Three slotted photo sensors stand in a row under a moving carriage, two as end limits and one for home. We need the piece on the carriage that trips them, 1,000 a year. The sensors' slots are 6 mm wide and 8 deep, and their tops are 13.5 mm below the carriage's underside. Two M3 threads in that underside lie 5.5 mm inboard of the slots' centreline, 4.5 and 13.5 mm from the carriage's end. The guide block's end cap begins 9 mm inboard of the slots' line, and its wider steel body 19.75 mm from the carriage's end. An end block's foot passes 21 mm below the underside. The carriage can run 21 mm past either limit before it meets its bumper, and the limit must stay tripped all that way. Speed is 500 mm/s, in a dry workshop.

The overrun sets the length. A 25 mm blade still covers the beam after 21 mm, with 4 mm to spare. It reaches 19 mm below the carriage, so it enters the slot by 5.5 mm, stays 2.5 mm off its bottom and passes 2 mm over the end block's foot. At 1 mm thick it has 2.5 mm of air on each side in the slot.

One bend joins the blade to a tab with two 3.4 mm holes. The tab is 18 mm long, so it stops short of the guide block's steel body, and 8.5 mm deep from the blade's middle, which leaves 0.5 mm to the end cap. The blade runs on 7 mm past the carriage's end, where nothing is in the way.

Laser-cut DC01, bent once over a 1 mm radius, needs no tooling. Zinc plating keeps rust off.

CAD program (CadQuery, mm):

```python
"""Sensor flag, drawn upside down: the tab's face at z = 0 lies against the carriage's underside, and the blade, drawn upward, hangs down in use. The carriage's end is at x = 18."""

import cadquery as cq

CLEAR = {3: 3.4, 4: 4.5, 5: 5.5, 6: 6.6}
FLAG_T, FLAG_R, FLAG_L, FLAG_H, FLAG_BLADE_H = 1, 1, 25, 19, 8
FLAG_TAB_L, FLAG_TAB_W, FLAG_HOLE_Y, FLAG_HOLES_X = 18, 8.5, 5.5, (4.5, 13.5)

bend = FLAG_R + FLAG_T
flag = (
    cq.Workplane("YZ")  # tab, bend and neck
    .moveTo(-FLAG_TAB_W, 0)
    .lineTo(FLAG_T / 2 - bend, 0)
    .tangentArcPoint((FLAG_T / 2, bend), relative=False)
    .lineTo(FLAG_T / 2, FLAG_H)
    .lineTo(-FLAG_T / 2, FLAG_H)
    .lineTo(-FLAG_T / 2, bend)
    .tangentArcPoint((FLAG_T / 2 - bend, FLAG_T), relative=False)
    .lineTo(-FLAG_TAB_W, FLAG_T)
    .close()
    .extrude(FLAG_TAB_L)
)
# the blade keeps a limit tripped as far as the bumper
blade = cq.Workplane("XY", origin=(0, 0, FLAG_H - FLAG_BLADE_H)).box(
    FLAG_L, FLAG_T, FLAG_BLADE_H, centered=(False, True, False)
)
holes = (
    cq.Workplane("XY")
    .pushPoints([(x, -FLAG_HOLE_Y) for x in FLAG_HOLES_X])
    .circle(CLEAR[3] / 2)
    .extrude(FLAG_T)
)

result = flag.union(blade).cut(holes)
```
